Bolted under a mower's chassis floor, this part holds two casters and a floating bumper and screens the blades. Positions are across from the centreline, back from the caster axes, and up from the floor. Six 4.2 mm screws: ±30/−5, ±93/33, ±93/138. Caster stems (10 mm) stand at ±125/0 in 12 mm flanged bushes with flanges at +6 and +49; a 30 mm magnet collar turns below. The chassis's sides rise close by at ±106, and its rim stands out to ±113 from +42 up. The bumper's 3.4 mm flange, top at −1, slides 12 mm back, and sways up to 3.5 mm to each side, on 9 mm posts at ±167/−5 and ±167/141. Its 11 mm springs push on ±38/−30, at −2.7. Rubber buffers, 14 x 14 x 10, start at ±65.5/19.5, tops at −0.6. Blade tips sweep 110 mm radius about 0/153; screen both sides between 115 and 250, down to −56. A caster takes 80 N fore-and-aft at −83. Wet grass; 60,000 a year.

One moulding keeps stems, posts and spring seats in line with each other. PA6-GF30 gives the stiffness that the caster towers need.

An 80 N push at the wheel's centre becomes 80 x 127.5 / 34 = 300 N at the lower bush and 220 N at the upper. Each tower is therefore a tube with six ribs, on a 3.4 mm plate with a turned-down edge and ribs beneath. A wide pocket under the tower clears the magnet collar. Six crush ribs in each bush seat take up moulding scatter, so the bush is snug without closing on its stem.

The bumper posts end 0.3 mm above the flange, so a washer can hold it down without clamping it. Pegs locate the springs, and wells with a wall behind hold the buffers. The side screens hang at ±131 mm, their faces about 20 mm outside the blade tips, and taper toward their feet for release.

The model, in CadQuery:

```python
"""Front frame. It carries the caster towers, and the bumper floats on it.

Here z runs up from the ground and y toward the mower's tail: the chassis floor lies at z = 128, the caster axes at y = -183.
"""

import math
import cadquery as cq

SIDES = (1, -1)
PILOT = {2.9: 2.3, 3.5: 2.8, 4.2: 3.4}  # cored holes for thread-forming screws
PASS = {2.9: 3.4, 3.5: 4.2, 4.2: 5}  # their clearance holes
CASTER_X = 125
CASTER_Y = -183
BUMPER_TOP = 127
BUMPER_WALL = 3.4
TOWER_FOOT = 134
TOWER_TOP = 177
TOWER_POCKET = 32
BUSH_D = 12
BUSH_L = 10
FRAME_Z, FRAME_T = 120, 3.4
FRAME_PLAN = [(116, -249, 20), (152, -229, 20), (176, -195, 20), (176, -26, 8), (140, -26, 8), (140, 76, 6), (112, 76, 6), (112, -26, 8), (84, -26, 8), (84, -140, 25)]
GUARD_X, GUARD_Y, GUARD_LOW = 131, (-70, 70), 72
FRAME_SCREWS = [(s * x, y) for x, y in ((30, -188), (93, -150), (93, -45)) for s in SIDES]
BUMPER_POSTS = [(s * 167, y) for y in (-188, -42) for s in SIDES]
POST_D = 9
BUMPER_SWAY = (3.5, 2, 0.3)
SPRING_X = 38
SPRING_FRONT = -243
SPRING_REAR = -213
SPRING_D = 11
SPRING_PEG = 7.8
MAGNET_AT = (65.5, -181.5)
TONGUE_END = -173
BUFFER, BUFFER_Z, BUFFER_FROM = (14, 14, 10), 117.4, 9.5  # it stands in a well, and a tongue of the bumper's flange meets it after that much of the stroke
FLOOR_Z = 128


def tan(degrees):
    return math.tan(math.radians(degrees))


def both(points):
    """The points and their mirror images across x = 0."""
    return [(s * p[0], *p[1:]) for p in points for s in SIDES]


def mirrored(half):
    """A closed outline from its +x half, which runs from the nose to the tail."""
    return [*half, *((-p[0], *p[1:]) for p in reversed(half) if p[0])]


def oblong(x0, x1, y0, y1, r):
    return [(x0, y0, r), (x1, y0, r), (x1, y1, r), (x0, y1, r)]


def corner_arcs(corners, grow, z):
    """Start, middle, end, centre and angle of the arcs at corners (x, y, radius), counter-clockwise, grown outward."""
    spots, arcs = [cq.Vector(c[0], c[1], z) for c in corners], []
    for k, corner in enumerate(corners):
        a = (spots[k] - spots[k - 1]).normalized()
        b = (spots[(k + 1) % len(spots)] - spots[k]).normalized()
        angle = math.atan2(a.cross(b).z, a.dot(b))
        turn = math.copysign(1, angle)
        out = cq.Vector(a.y + b.y, -a.x - b.x, 0).normalized()
        tip = spots[k] + out * (grow / math.cos(angle / 2))
        r = corner[2] + turn * grow
        leg = r * abs(math.tan(angle / 2))
        centre = tip - out * (turn * r / math.cos(angle / 2))
        arcs.append((tip - a * leg, centre + out * (turn * r), tip + b * leg, centre, angle))
    return arcs


def outline_face(arcs):
    edges = []
    for k, (start, middle, end, _, _) in enumerate(arcs):
        edges.append(cq.Edge.makeLine(arcs[k - 1][2], start))
        edges.append(cq.Edge.makeThreePointArc(start, middle, end))
    return cq.Face.makeFromWires(cq.Wire.assembleEdges(edges))


def corner_face(low, high):
    """The conical side between the arcs of one corner at two levels."""
    start, centre, angle = low[0], low[3], low[4]
    profile = cq.Wire.makePolygon([centre, start, high[0], high[3]], close=True)
    axis_end = centre + cq.Vector(0, 0, math.copysign(1, angle))
    wedge = cq.Solid.revolve(profile, [], abs(math.degrees(angle)), centre, axis_end)
    return cq.Workplane(obj=wedge).faces("%CONE").val()


def prism(corners, z0, z1, draft, grow=0):
    """The rounded outline at z0, extruded to z1; it narrows by the draft on the way. Its sides are true planes and cones."""
    foot = corner_arcs(corners, grow, z0)
    head = corner_arcs(corners, grow - abs(z1 - z0) * tan(draft), z1)
    faces = [outline_face(foot), outline_face(head)]
    for k, (a, b) in enumerate(zip(foot, head)):
        side = cq.Wire.makePolygon([foot[k - 1][2], a[0], b[0], head[k - 1][2]], close=True)
        faces.append(cq.Face.makeFromWires(side))
        faces.append(corner_face(a, b))
    return cq.Solid.makeSolid(cq.Shell.makeShell(faces)).fix()


def pegs(d, z0, z1, points=((0, 0),), draft=0):
    """Rounds of diameter d at z0 that run to z1; they narrow by the draft on the way."""
    high, way = abs(z1 - z0), cq.Vector(0, 0, math.copysign(1, z1 - z0))
    if draft:
        peg = cq.Solid.makeCone(d / 2, d / 2 - high * tan(draft), high, cq.Vector(0, 0, 0), way)
    else:
        peg = cq.Solid.makeCylinder(d / 2, high, cq.Vector(0, 0, 0), way)
    return cq.Workplane(origin=(0, 0, z0)).pushPoints(list(points)).eachpoint(lambda loc: peg.moved(loc))


def rib(a, b, t, z0, z1):
    """A drafted rib from a to b, t thick at its root z0."""
    run = (b[0] - a[0], b[1] - a[1], 0)
    root = cq.Plane(((a[0] + b[0]) / 2, (a[1] + b[1]) / 2, z0), run, (0, 0, z1 - z0))
    return cq.Workplane(root).rect(math.hypot(*run), t).extrude(abs(z1 - z0), taper=0.6)


def crush_bore():
    """A bush's seat: six crush ribs take up the mould's scatter, so that the bush is snug and doesn't close on its rod."""
    ribs = cq.Workplane().polarArray(BUSH_D / 2 - 0.05 + 0.7, 15, 360, 6).circle(0.7).extrude(BUSH_L)
    return cq.Workplane().circle(BUSH_D / 2 + 0.1).extrude(BUSH_L).cut(ribs)


TOWERS = [(s * CASTER_X, CASTER_Y) for s in SIDES]


def buffer_plan(x=0, y=0):
    return oblong(x - BUFFER[0] / 2, x + BUFFER[0] / 2, y, y + BUFFER[1], 1)


def tower_rib():
    side = (
        cq.Workplane("YZ")
        .polyline([(7.5, TOWER_FOOT + 2), (17.8, TOWER_FOOT + 2), (17.5, TOWER_FOOT + 5), (10.2, TOWER_TOP - 11), (7.5, TOWER_TOP - 11)])
        .close()
        .extrude(3, both=True)
    )
    return side.intersect(rib((0, 5), (0, 20), 2.8, TOWER_FOOT + 1, TOWER_TOP))


SPRING_Z = BUMPER_TOP - BUMPER_WALL / 2
SPRINGS = [(s * SPRING_X, 0) for s in SIDES]
BUFFERS = both([(MAGNET_AT[0], TONGUE_END + BUFFER_FROM)])

top, plan = FRAME_Z + FRAME_T, mirrored(FRAME_PLAN)
frame = cq.Workplane(obj=prism(plan, top, FRAME_Z - 7, 1))
frame = frame.cut(cq.Workplane(obj=prism(plan, FRAME_Z, FRAME_Z - 7, -1, -2.8)))

for s in SIDES:
    for a, b, c, d in ((0, -170, 108, -178), (142, -183, 174, -175), (123, -200, 108, -247.5), (125, -166, GUARD_X, GUARD_Y[0]), (85, -95, 175, -95), (15, -141, 15, -248)):
        frame = frame.union(rib((s * a, b), (s * c, d), 2.4, FRAME_Z + 1, FRAME_Z - 7))
    frame = frame.union(rib((s * GUARD_X, GUARD_Y[0]), (s * GUARD_X, GUARD_Y[1]), 3, FRAME_Z + 1, GUARD_LOW))  # side guards of the blades

# caster towers
frame = frame.union(pegs(TOWER_POCKET + 5, FRAME_Z - 7, top, TOWERS, -0.6))
frame = frame.union(pegs(TOWER_POCKET + 5, top, TOWER_FOOT + 3.2, TOWERS, 1))
frame = frame.union(pegs(BUSH_D + 7, TOWER_FOOT, TOWER_TOP, TOWERS, 0.6))
web, seat = tower_rib(), crush_bore()
for x, y in TOWERS:
    for degrees in range(0, 360, 60):
        frame = frame.union(web.rotate((0, 0, 0), (0, 0, 1), degrees).translate((x, y, 0)))
frame = frame.cut(pegs(TOWER_POCKET + 0.4, FRAME_Z - 7, TOWER_FOOT, TOWERS, 1))
frame = frame.cut(pegs(BUSH_D - 0.4, TOWER_FOOT, TOWER_TOP, TOWERS, 0.55))
for x, y in TOWERS:
    for z in (TOWER_FOOT, TOWER_TOP - BUSH_L):
        frame = frame.cut(seat.translate((x, y, z)))

# bumper posts with their screw bosses, and the seats of the frame's screws
frame = frame.union(pegs(POST_D, top, BUMPER_TOP + 0.3, BUMPER_POSTS))
frame = frame.union(pegs(2.1 * 4.2, FRAME_Z - 9, FRAME_Z + 1, BUMPER_POSTS, -0.6))
frame = frame.union(pegs(15, top - 1, FLOOR_Z, FRAME_SCREWS, 1))

# spring walls, windows and pegs
frame = frame.union(
    cq.Workplane(origin=(0, SPRING_REAR + 1.8, top - 1))
    .pushPoints(SPRINGS)
    .rect(16, 3.6)
    .extrude(SPRING_Z + 6.5 - (top - 1), taper=0.5)
)
frame = frame.cut(
    cq.Workplane(origin=(0, SPRING_FRONT - 2, FRAME_Z - 1))
    .pushPoints(SPRINGS)
    .box(SPRING_D + 2 * (BUMPER_SWAY[0] + 1), SPRING_REAR - SPRING_FRONT + 2, FRAME_T + 1.2, centered=(True, False, False))
)
frame = frame.union(
    cq.Workplane(origin=(0, SPRING_REAR - 4, SPRING_Z))
    .pushPoints(SPRINGS)
    .box(SPRING_PEG, 5, 2.6, centered=(True, False, True))
)

# buffer wells
for x, y in BUFFERS:
    frame = frame.union(cq.Workplane(obj=prism(oblong(x - BUFFER[0] / 2 - 2.8, x + BUFFER[0] / 2 + 2.8, y + BUFFER[1] / 2, y + BUFFER[1] + 3.2, 1), top, BUFFER_Z + BUFFER[2], 1)))
    frame = frame.union(cq.Workplane(obj=prism(buffer_plan(x, y), FRAME_Z + 1, BUFFER_Z - 2.6, 1, 3)))
    frame = frame.cut(cq.Workplane(obj=prism(buffer_plan(x, y), BUFFER_Z, BUFFER_Z + BUFFER[2], -1, 0.1)))

# screw holes
frame = frame.cut(pegs(9.6, FLOOR_Z - 3, FRAME_Z - 8, FRAME_SCREWS, -1))
frame = frame.cut(pegs(PASS[4.2], FRAME_Z, FLOOR_Z, FRAME_SCREWS))
frame = frame.cut(pegs(PILOT[4.2] + 0.1, BUMPER_TOP + 1, FRAME_Z - 9, BUMPER_POSTS, 0.55))

result = frame
```
